- Job: guide and clamp a tube mixer's padded top plate on one of two upright posts. Datum: the post's axis at the plate's underside.
- Plate: 5 mm aluminium 5052 with a 33.2 mm hole. The joint is permanent, and both are painted together.
- Post: 20 mm stainless bar, sliding through.
- Guides: a plastic liner in each end, with a 20.4 mm bore. Its body is 23.08 mm across and 18 mm long, followed by a 2 mm bead, 23.7 mm across. Its 1.5 mm flange stays outside.
- Clamp: an M6 stud, square to the post, 7 mm below the datum. At 2 N m it pushes with 2 / (0.2 x 0.006) = 1.7 kN.
- Sag: the plate may hang on one post, whose straight part then ends 8 mm above the datum. Play may lower it by at most 4 mm at the other, 367 mm away.
- Room: below the plate, foam starts 21.5 mm from the axis.
- Wiped with detergent or 70% ethanol.
- 1,200 a year.

The collar has to join an aluminium plate for good, so I turn it from 6061-T6 and TIG weld it in. A 33 mm neck centres it in the hole. The 40 mm shoulder laps the hole's edge by 3.4 mm for the weld and clears the foam by 1.5 mm. A 3 mm fillet all round would reach 23 mm from the axis, 1.5 mm into the foam. So I leave the seam open for 20 mm of the rim, centred on the side that faces the foam; the other 106 mm hold the collar. Where the fillet stops, 28.6° to either side, it reaches 23 x cos 28.6° = 20.2 mm toward the foam and clears it by 1.3 mm.

Length limits the sag. At 55 mm, the liners' outer faces stand 58 mm apart. With the plate raised to swing aside, the post's straight part reaches only 45.5 mm up from the lower face, so play lowers the far end by 0.4 / 45.5 x 367 = 3.2 mm.

Each end is bored 23 mm for 18 mm, then grooved to 24 mm for the liner's bead. Between the grooves a 14 mm waist stays at 21.5 mm. It clears the post by 0.75 mm all round, so only the liners rub, and it gives the stud 9.25 mm of thread. At 1.7 kN that thread sees 1,700 / (π x 6 x 9.25) = 10 MPa, little even for metal softened by welding.

The cross hole is drilled and tapped after welding, so the collar can go into the plate at any angle.

The model, in OpenSCAD:

```openscad
// Collar. Its shoulder, at z = 0, is TIG welded under the plate.
// The seam stays open for 20 mm of the rim, centred on -y, where the foam is.

$fn = 96;
eps = 0.01;

COLLAR_D = 40;
COLLAR_L = 36;
NECK_D = 33;
NECK_L = 19;
COLLAR_BORE = 23;
EDGE = 0.5;
LINER_L = 20;
BEAD_L = 2;
BEAD_GROOVE_D = 24;
BEAD_GROOVE_W = 2.5;
WAIST_D = 21.5;
BEAD_AT = LINER_L - BEAD_L;
CLAMP_DOWN = 7;  // clamp screw below the plate
CLAMP_HOLE_D = 6;

module body() {
    rotate_extrude()
        polygon([
            [0, -COLLAR_L],
            [COLLAR_D / 2 - EDGE, -COLLAR_L],
            [COLLAR_D / 2, -COLLAR_L + EDGE],
            [COLLAR_D / 2, 0],
            [NECK_D / 2, 0],
            [NECK_D / 2, NECK_L - EDGE],
            [NECK_D / 2 - EDGE, NECK_L],
            [0, NECK_L]
        ]);
}

// Liner bore and its bead groove, going down from an end face at z = 0
module liner_bore() {
    translate([0, 0, -BEAD_AT - eps])
        cylinder(d = COLLAR_BORE, h = BEAD_AT + 2 * eps);
    translate([0, 0, -BEAD_AT - BEAD_GROOVE_W])
        cylinder(d = BEAD_GROOVE_D, h = BEAD_GROOVE_W);
}

difference() {
    body();

    translate([0, 0, -COLLAR_L - eps])
        cylinder(d = WAIST_D, h = COLLAR_L + NECK_L + 2 * eps);

    translate([0, 0, NECK_L])
        liner_bore();
    translate([0, 0, -COLLAR_L])
        rotate([180, 0, 0])
            liner_bore();

    translate([0, 0, -CLAMP_DOWN])
        rotate([0, 90, 0])
            cylinder(d = CLAMP_HOLE_D, h = COLLAR_D / 2 + eps);
}
```
